An artificial ankle swings about a ball that ties the leg to the foot. The part wanted here is that tie, ball included. Z runs up the leg's axis from the sole under the ball of the foot, X to the toes; millimetres.

- Ball: 18 diameter, centre Z 69.5, in a greased plastic cup 14 wide (Y).
- A plate 14 wide, Z 53.5 to 58.3, lies along X under the cup. It is fixed to the leg, so the tie must pass round it. Its two screws stand at X 13 and -13; their heads, 10.5 across, hang down to Z 50.2.
- Motion against the leg: lean 15° and 7°, tilt 7°, twist 5°.
- Room round the ball: a hollow 39 across.
- Foot end: stands in a slot 15.2 wide (X), floor Z 40, top Z 45, over a 10.2 bore, countersunk at 90° to 12.6 at the slot's floor.
- An M10 nut, 10 high, under a 2 mm washer at Z 33, is tightened to 30 N m.
- Each step: 2,340 N pull, 700 N fore and aft at the ball, some steps wet. Tested at 1.37 times that for two million cycles.

Since the plate lies under the ball, the tie has to be a closed frame round it. The frame is 31 mm wide with a 22 mm window, which leaves 4 mm on each side of the plate. Tilting 7° uses 2 mm of that at the plate's underside.

The ball hangs between the heads of the legs on two 8 mm necks with 1.6 mm fillets. The legs are 9 mm fore and aft. At Z 55 the 700 N bends them with 700 × 14.5 N mm, about 110 MPa, and the pull adds some 33 MPa. Below that the moment grows, so they widen toward the 15 mm foot.

I forge it lying flat in stainless 420. The stud and seat are turned, the foot's flats and the ball milled. Then it is hardened, and the ball polished for the plastic cup. The flats hold it against the nut's torque. The M10 thread stops at Z 35 and leaves a plain shank up to the filleted seat.

CAD program (CadQuery, mm):

```python
"""Fork."""

import math
import cadquery as cq

PIVOT_Z = 69.5
EYE_W, EYE_CORNERS, WINDOW_W, WINDOW_CORNERS, EYE_DRAFT, EYE_ROUND = 31, (10, 4), 22, (7, 3), 5, 1.5  # the fork's frame, across the foot; lower and upper corners
BAR_T, BAR_FROM_Z, LEG_BLEND = 9, 55, 10  # below that height the legs widen fore and aft, toward the fork's foot
FORK_SEAT, FORK_FOOT_TOP, FORK_FOOT_W, FORK_STOCK = 40, 46, 15, 1
BALL_D, NECK_D, NECK_R = 18, 8, 1.6  # the ball, and the neck on either side of it
STUD_D = 10
STUD_END = 17
STUD_CHAMFER = 1.5
STUD_FILLET = 1
NECK_Y = math.sqrt((BALL_D / 2 + NECK_R) ** 2 - (NECK_D / 2 + NECK_R) ** 2)  # where the ball's fillet meets the neck
FAR = 150  # reaches past any piece's side


def rounded_frame(width, bottom, top, radii, grow=0):
    return (
        cq.Sketch()
        .push([(0, (bottom + top) / 2)])
        .rect(width + 2 * grow, top - bottom + 2 * grow)
        .reset()
        .vertices("<Y")
        .fillet(radii[0] + grow)
        .reset()
        .vertices(">Y")
        .fillet(radii[1] + grow)
        .reset()
    )


def drafted_frame(width, bottom, top, radii, depth, draft):
    grow = depth * math.tan(math.radians(draft))
    near = rounded_frame(width, bottom, top, radii)
    far = rounded_frame(width, bottom, top, radii, grow)
    return cq.Workplane("YZ").placeSketch(near, far.moved(cq.Location(cq.Vector(0, 0, depth)))).loft()


def eye():
    """The fork's closed frame, across the foot, as it leaves the dies. Its legs widen toward its foot, where they are bent most."""
    bottom, top, foot = FORK_SEAT - 2 * FORK_STOCK, PIVOT_Z + BAR_T / 2, FORK_FOOT_W / 2 + FORK_STOCK
    depth = foot + FORK_STOCK
    frame = drafted_frame(EYE_W, bottom, top, EYE_CORNERS, depth, -EYE_DRAFT)
    window = drafted_frame(WINDOW_W, FORK_FOOT_TOP, top - BAR_T, WINDOW_CORNERS, depth, EYE_DRAFT)
    side = (
        cq.Sketch()
        .polygon([
            (foot, 0),
            (foot, FORK_FOOT_TOP - FORK_STOCK),
            (BAR_T / 2, BAR_FROM_Z),
            (BAR_T / 2, FAR),
            (FAR, FAR),
            (FAR, 0),
            (foot, 0),
        ])
        .vertices(cq.selectors.BoxSelector((0, 1, -1), (FAR, FAR - 1, 1)))
        .fillet(LEG_BLEND)
        .reset()
    )
    half = frame.cut(window).cut(cq.Workplane("XZ").placeSketch(side).extrude(EYE_W, both=True))
    faces = [f for f in half.faces().vals() if f.normalAt().x > 0.5]
    edges = [e for f in faces for e in f.Edges()]
    rim = [e for e in edges if sum(e.isSame(other) for other in edges) == 1]
    return half.newObject(rim).fillet(EYE_ROUND).mirror("YZ", union=True)


def ball_room():
    """All that is cut away round the ball and its necks, between the fork's legs."""
    end, neck, reach = WINDOW_W / 2, NECK_D / 2, BALL_D
    scale = BALL_D / (BALL_D + 2 * NECK_R)
    leave_x, leave_y = (neck + NECK_R) * scale, NECK_Y * scale
    return (
        cq.Workplane("XY", origin=(0, 0, PIVOT_Z))
        .moveTo(leave_x, -leave_y)
        .threePointArc((BALL_D / 2, 0), (leave_x, leave_y))
        .tangentArcPoint((neck, NECK_Y), relative=False)
        .lineTo(neck, end - NECK_R)
        .tangentArcPoint((neck + NECK_R, end), relative=False)
        .lineTo(reach, end)
        .lineTo(reach, -end)
        .lineTo(neck + NECK_R, -end)
        .tangentArcPoint((neck, NECK_R - end), relative=False)
        .lineTo(neck, -NECK_Y)
        .tangentArcPoint((leave_x, -leave_y), relative=False)
        .close()
        .revolve(360, (0, 0, 0), (0, 1, 0))
    )


def ball(diameter=BALL_D):
    return cq.Workplane("XZ", origin=(0, 0, PIVOT_Z)).sphere(diameter / 2)


def make_fork():
    """The tie between leg and foot. Its ball is the ankle's centre; the nut on its stud draws its foot end into the slot."""
    stud = STUD_D / 2
    # the foot's seat and its two flats
    foot = cq.Workplane("XY", origin=(0, 0, FORK_SEAT)).box(FORK_FOOT_W, FAR, FAR, centered=(True, True, False))
    shank = (
        cq.Workplane("XZ")
        .polyline([
            (0, STUD_END),
            (stud - STUD_CHAMFER, STUD_END),
            (stud, STUD_END + STUD_CHAMFER),
            (stud, FORK_SEAT),
            (0, FORK_SEAT),
        ])
        .close()
        .revolve(360, (0, 0, 0), (0, 1, 0))
    )
    root = cq.selectors.BoxSelector(
        (-stud - 1, -stud - 1, FORK_SEAT - 1), (stud + 1, stud + 1, FORK_SEAT + 1), boundingbox=True
    )
    return (
        eye()
        .intersect(foot)
        .union(ball(BALL_D + FORK_STOCK))
        .cut(ball_room())
        .union(shank)
        .edges(root)
        .fillet(STUD_FILLET)
    )


result = make_fork()
```
